The user's tool head rides on a flat aluminium plate, and its cable must be held to the plate's front.
- The cable is up to 8 mm thick and lies straight on the plate.
- The plate stands upright and moves sideways; the cable runs up it, 17° from plumb.
- The plate has threads on one side of the cable only: two M3, 7 mm deep, 34 mm apart, on a line 14.5 mm from the cable's axis and parallel to it.
- The plate accelerates at up to 13 m/s², so the load is the cable's own weight and inertia.
- The user must be able to fit or free the cable with a hex key from the front.
- Clean room, 20 °C.
- 12 a year.

Because the threads lie on one side, the saddle is a bridge with a single flange. The bridge is 16 wide, 12 high and 50 mm long, with a groove 8 mm wide and 7.5 mm deep, open toward the plate. That leaves 4 mm of metal at both sides and 4.5 mm above the cable, far more than the load needs and easy to mill.

The saddle must grip the cable, not only keep it on the plate. In a groove as deep as the thickest cable, 8 mm, nothing would squeeze the jacket. Weight and inertia pull the cable lengthwise with up to 9.8 × cos 17° + 13 × sin 17° = 13 N per kilogram, and it could slide. The groove is therefore 7.5 mm deep, which squeezes an 8 mm cable by 0.5 mm; a thinner cable is first wrapped with tape to 8 mm where the saddle holds it.

The flange is 4 mm thick and 44 mm long. It takes two 3.4 mm holes at 14.5 mm from the groove's middle, so a 5.5 mm screw head stands 3.75 mm clear of the bridge and the key goes straight in. An M3 × 10 screw then reaches 6 mm into the 7 mm thread.

It is milled from a 6061 block, groove first, and tumbled so that no edge cuts the jacket. It stays bare.

The part in CadQuery (millimetres):

```python
"""Cable saddle. A one-sided clamp for a line of the user's tool."""

import cadquery as cq

SIDES = (-1, 1)
CLEAR = {3: 3.4}
SADDLE_W, SADDLE_H, SADDLE_ROW, SADDLE_FLANGE = 16, 12, 13, (44, 4)

length = 50
saddle_screws = [(-SADDLE_W / 2 - SADDLE_ROW / 2, e * (SADDLE_FLANGE[0] / 2 - 5)) for e in SIDES]

saddle = (
    cq.Workplane("XY")
    .rect(SADDLE_W, length)
    .extrude(SADDLE_H)
    .edges("|Z")
    .fillet(3)
)

flange_length = SADDLE_W / 2 + SADDLE_ROW
flange = (
    cq.Workplane("XY")
    .center(-flange_length / 2, 0)
    .rect(flange_length, SADDLE_FLANGE[0])
    .extrude(SADDLE_FLANGE[1])
)
# 0.5 shallower than the thickest cable, to grip its jacket
channel = cq.Workplane("XY").rect(8, length).extrude(7.5)
holes = (
    cq.Workplane("XY")
    .pushPoints(saddle_screws)
    .circle(CLEAR[3] / 2)
    .extrude(SADDLE_FLANGE[1])
)

result = saddle.union(flange).cut(channel).cut(holes)
```
